Two small timing belts in an instrument each need an idler that a spring presses against the belt's back, and that is then locked, because the drives reverse. With the pivot, an M3 thread in a flat aluminium floor, as origin, the idler's axis lies at (16, 0). It turns on an M3 screw from above, and the floor has a 10 mm wide well under it. The spring pulls with 15 N toward a fixed post at (18.5, -10) and fits a distance of 18.5 mm between posts. The idler should press with 8 to 10 N. Design the lever that joins them; 1200 a year, in solvent vapour.

The spring's 15 N has to become about 9 N at the idler, 16 mm from the pivot. A bell crank does it: with the spring's post at (0, -10), the spring pulls square to its limb, and 15 x 10 / 16 = 9.4 N.

A flat L is enough, laser cut from 1.5 mm stainless 304, with limbs 8 and 7 mm wide and a rounded inside corner. Lying flat on the floor, it is clamped by its own pivot screw once the spring has set the belt, so the lock needs no further piece. The pivot hole is 3.2 mm, free on the screw.

The idler's screw needs a thread that 1.5 mm of sheet can't give, so a clinch nut goes into a 4.2 mm hole; its head moves in the floor's well. An M3 clinch nut needs about 4.8 mm from its centre to any edge, or the edge bulges and the nut can turn loose. The 8 mm limb alone would give it only 4 mm, so the limb widens to a round end of 10 mm about this hole, which gives 5 mm and reaches x = 21. That hole and the 2 mm hole for the spring's post are drilled in a jig, because both are press seats.

The part in build123d (millimetres):

```python
"""Tension lever. Bell crank: its spring sets the belt's tension, then the pivot screw locks it against the reversing drive."""

from build123d import *

CLINCH_HOLE = 4.2
LEVER = 1.5
LEVER_ARM = 16
LEVER_EYE = 10
LEVER_HEAD = 10  # round the clinch nut, which needs 4.8 from its centre to the edge
X, Y, Z = (1, 0, 0), (0, 1, 0), (0, 0, 1)
CUT = Mode.SUBTRACT


def outline(*corners):
    """A polygon through (u, v) or (u, v, corner radius)."""
    points = [c[:2] for c in corners]
    area = sum(a[0] * b[1] - a[1] * b[0] for a, b in zip(points, points[1:] + points[:1]))
    with BuildSketch(mode=Mode.PRIVATE) as sketch:
        Polygon(*(points if area > 0 else points[::-1]), align=None)
        for u, v, radius in (c for c in corners if len(c) == 3 and c[2]):
            fillet(sketch.vertices().sort_by_distance((u, v, 0))[0], radius)
    return sketch.sketch


def discs(places, d):
    with BuildSketch(mode=Mode.PRIVATE) as sketch:
        with Locations(*places):
            Circle(d / 2)
    return sketch.sketch


def pad(axis, sketch, between, mode=Mode.ADD, taper=0):
    """Extrudes a sketch along an axis from one level to another. It is drawn in (y, z), (x, z) or (x, y)."""
    start, end = between
    plane = {X: Plane.YZ.offset(start), Y: Plane.XZ.offset(-start), Z: Plane.XY.offset(start)}[axis]
    for face in (plane * sketch).faces():
        extrude(face, abs(end - start), dir=Vector(axis) * (end - start), taper=taper, mode=mode)


def lever_blank():
    with BuildPart() as lever:
        pad(Z, outline((-4, 4, 3.9), (-4, -LEVER_EYE - 3, 2.5), (3, -LEVER_EYE - 3, 2.5), (3, -4, 1.5), (LEVER_ARM + 4, -4, 3.9), (LEVER_ARM + 4, 4, 3.9)), (0, LEVER))
        pad(Z, discs([(LEVER_ARM, 0)], LEVER_HEAD), (0, LEVER))
        pad(Z, discs([(0, 0)], 3.2), (0, LEVER), CUT)
    return lever.part


with BuildPart() as lever:
    add(lever_blank())
    for place, d in (((LEVER_ARM, 0), CLINCH_HOLE), ((0, -LEVER_EYE), 2)):
        pad(Z, discs([place], d), (0, LEVER), CUT)

result = lever.part
```
